Straps hold the wearer in a walking exoskeleton, and their ends are fixed to metal plates by 4 mm rivets or M4 screws through the weave. A small part under each head must keep the webbing from tearing out.

- Rivet heads are 7 mm across.
- Webbing is 25 or 50 mm wide; nothing may overhang the narrow one at its sides.
- Closest neighbours, measured from hole centre: 20 mm along the strap, 24 mm across it.
- The strongest belt has a buckle rated at 1.5 kN and two rivets side by side, so 750 N each.
- It lies close to clothing and straps: no sharp corners.
- One design for every place, 2,600 a year.

A bare rivet head presses on about 25 mm² of weave. A plate of 18 × 20 mm spreads the grip over some 313 mm², and friction then shares the pull among many threads.

The neighbours fix the outline. Laid 18 mm along the strap, two clamps at 20 mm pitch keep a 2 mm gap. At 20 mm across they stay inside 25 mm webbing and leave 4 mm between neighbours at 24 mm pitch.

The material is 5052-H32 sheet, 2 mm thick, laser-cut flat and anodised. One 4.2 mm hole takes either rivet or M4 screw, and the corners are rounded 3 mm so that they don't dig into the webbing. The laser leaves the edges round both faces and the hole sharp, and under a belt's pull they would be able to cut the weave. Before anodising, the clamps are therefore tumbled until all these edges are rounded by 0.3 mm.

The model, in CadQuery:

```python
"""Webbing clamp."""

import cadquery as cq

WEBBING_CLAMP = (18, 20, 2)
EDGE_BREAK = 0.3  # by tumbling, round both faces and the hole


def flat_webbing_clamp():
    """Spreads a rivet's grip over the weave"""
    return (
        cq.Workplane("XY")
        .box(*WEBBING_CLAMP, centered=(True, True, False))
        .edges("|Z")
        .fillet(3)
        .faces(">Z")
        .workplane(origin=(0, 0, 0))
        .hole(4.2)
    )


result = flat_webbing_clamp().faces("|Z").edges().fillet(EDGE_BREAK)  # a sharp edge would cut the weave
```
